Two parallel links keep the lifting carriage of a pallet truck upright, and each needs an anchor on the carriage's flat front wall, which makes 400 anchors a year. The link is 15 mm thick and 36 mm wide at its round end; it turns through 44 degrees on a shoulder screw, 16 mm in diameter with an M12 thread, whose axis lies 24.5 mm in front of the wall. The anchor stands beside the link with its face 0.5 mm away, and takes 2 kN along the link, which leads away from the wall and slopes down by 2 to 46 degrees.

A single plate on one side of the link is enough for 2 kN, and leaves the other side free for the screw's head. It is laser-cut from 10 mm S355 and welded to the wall on edge.

The force acts about 13 mm beside the plate's middle. That is 26 N m at most, on a foot 64 mm long and 10 thick: 26,000/(64 x 10²/6) = 24 MPa. The long foot also keeps the weld lightly loaded.

From the foot the plate tapers to a rounded nose 18 mm beyond the screw's axis, in line with the end of the link. That leaves 12 mm of metal in front of the M12 hole. The hole is drilled and tapped after welding, in line with its partner, so that both links turn about one axis.

The part in CadQuery (millimetres):

```python
"""Link lug."""

import math
import cadquery as cq


def sin(degrees):
    return math.sin(math.radians(degrees))


def cos(degrees):
    return math.cos(math.radians(degrees))


def polar(radius, degrees, centre=(0, 0)):
    return (centre[0] + radius * cos(degrees), centre[1] + radius * sin(degrees))


CRANK_LONG = 172
CRANK_UP = 46
LINK_PIVOT = (46, 300)
LINK_R = 18
LINK_END = polar(CRANK_LONG, CRANK_UP, LINK_PIVOT)
CARRIAGE_FRONT = 190
CHEEK_T = 10

reach = CARRIAGE_FRONT - LINK_END[0]
lug = (
    cq.Workplane("XY")
    .polyline([(reach, -32), (reach, 32), (-LINK_R, 14), (-LINK_R, -14)])
    .close()
    .moveTo(0, 0)
    .circle(6)
    .extrude(CHEEK_T)
    .edges("|Z")
    .edges("<X")
    .fillet(14)
)

result = lug
```
